- Rear lid of a motor's encoder housing; it carries the feedback connector.
- Datum: the lid's seat on its gasket; plus points outward.
- Housing: seat Ø75 outside, Ø66 inside, with three ears 9 wide. M4 threads in the ears at radius 44.5, at 49°, 169° and 289°.
- Connector: M20 × 1.5 thread, 6 long, on the axis; hexagon 24 across flats. Its insert, Ø17.5, reaches 9 in from the outer face.
- Leads inside loop up to +2 and must stay clear of the insert.
- Lid and connector may reach +90.
- A cable is plugged and pulled by hand. Coolant spray, IP65.
- Needed: 400 a year.

The lid needs a firm thread for the connector and a flat seat for the gasket. At 400 a year it is turned from 6061-T6, with the ears milled, so it needs no casting tool.

The top stands at +12. The connector's insert then ends at +3, which leaves about 1 mm over the leads. The top wall is 5 thick and gives the M20 × 1.5 thread more than three turns.

The room inside narrows from Ø66 at the seat to Ø58 under the top. Above the ears the outside is a cone from Ø75 to Ø66, so the side wall grows from 4.5 at the seat to about 6.5. The ears are 3.5 thick, with Ø4.5 holes. The M4 heads stand 3 mm clear of the cone, and a driver reaches them from behind.

The model, in CadQuery:

```python
"""Encoder lid."""

import math
import cadquery as cq

CAST_FILLET = 3
CLEAR = {2.5: 2.9, 3: 3.4, 4: 4.5, 5: 5.5, 6: 6.6, 8: 9, 10: 11}
REAR_HUB = 66
CAN = 75
EAR = 9
EAR_AT = 44.5
EAR_FROM = 49
EAR_SCREW = 4
LID_EDGE = 3.5
LID_HIGH = 12
LID_TOP = 66
LID_WALL = 5
LID_BORE = [(REAR_HUB, 0), (REAR_HUB - 8, LID_HIGH - LID_WALL)]
SOCKET_THREAD = (20, 1.5)


def solid(*rows):
    """A lathe contour of (diameter, z) rows, closed along the axis and revolved about z."""
    points = [(0, rows[0][1]), *[(d / 2, z) for d, z in rows], (0, rows[-1][1])]
    return cq.Workplane("XZ").polyline(points).close().revolve(360, (0, 0), (0, 1))


def eared_plate(height):
    """The encoder housing and its lid: a circle with three ears."""
    plate = cq.Workplane("XY").circle(CAN / 2).extrude(height)
    for k in range(3):
        ear = (
            cq.Workplane("XY")
            .transformed(rotate=(0, 0, EAR_FROM + 120 * k))
            .center(EAR_AT / 2, 0)
            .slot2D(EAR_AT + EAR, EAR)
            .extrude(height)
        )
        plate = plate.union(ear)
    return (
        plate.edges("|Z")
        .filter(lambda e: abs(math.hypot(e.Center().x, e.Center().y) - CAN / 2) < 0.01 and abs(e.Center().y) > 1)
        .fillet(CAST_FILLET)
    )


socket = cq.Workplane("XY").circle(SOCKET_THREAD[0] / 2).extrude(LID_HIGH)
ear_holes = (
    cq.Workplane("XY")
    .polarArray(EAR_AT, EAR_FROM, 360, 3)
    .circle(CLEAR[EAR_SCREW] / 2)
    .extrude(LID_EDGE)
)

lid = (
    eared_plate(LID_EDGE)
    .union(solid((CAN, LID_EDGE), (LID_TOP, LID_HIGH)))
    .cut(solid(*LID_BORE))
    .cut(socket)
    .cut(ear_holes)
)

result = lid
```
